Therapists set the thigh length of a walking exoskeleton for every patient. A flat bar slides in a channel, and this part presses it down so that it stays put.

- Bar: aluminium, 30 mm wide, lying flush with the channel's rims. A 5.3 mm slot runs along its middle.
- Threads: two M5 in the channel's floor, 200 and 220 mm below the hip axis, reached through the slot.
- The channel ends 230 mm below the hip axis.
- The part may press on the bar only, never on the rims.
- Load: 300 N along the thigh, shocks included.
- The screws are loosened and tightened several times a day; the part is wiped with disinfectant.
- Needed: 200 a year.

An M5 cap head is 8.5 mm across. Over a 5.3 mm slot it would rest on two strips only 1.6 mm wide, and daily use would chew them up. This plate spreads the force to 10 mm on each side of the slot, and lets the heads turn on stainless steel instead of aluminium.

It is 26 mm wide, 2 mm short of the bar's edge on each side, so it cannot land on the rims. At 38 mm long it ends 229 mm below the hip. Two screws at 3 kN each hold 0.15 × 6,000 = 900 N on the channel's floor alone, three times the load.

The 3 mm sheet is laser-cut with two 5.5 mm holes and 6 mm corners, then tumbled and passivated.

The part in CadQuery (millimetres):

```python
"""Thigh clamp."""

import cadquery as cq

CLEAR = {2.5: 2.7, 3: 3.4, 4: 4.5, 5: 5.5, 6: 6.6, 8: 9}
BAR_W = 30
THIGH_CLAMP, CLAMP_T = [(200, 0), (220, 0)], 3

clamp = (
    cq.Workplane("XY")
    .center(sum(x for x, _ in THIGH_CLAMP) / 2, 0)
    .rect(38, BAR_W - 4)
    .extrude(CLAMP_T)
    .edges("|Z")
    .fillet(6)
    .cut(cq.Workplane("XY").pushPoints(THIGH_CLAMP).circle(CLEAR[5] / 2).extrude(CLAMP_T))
)

result = clamp
```
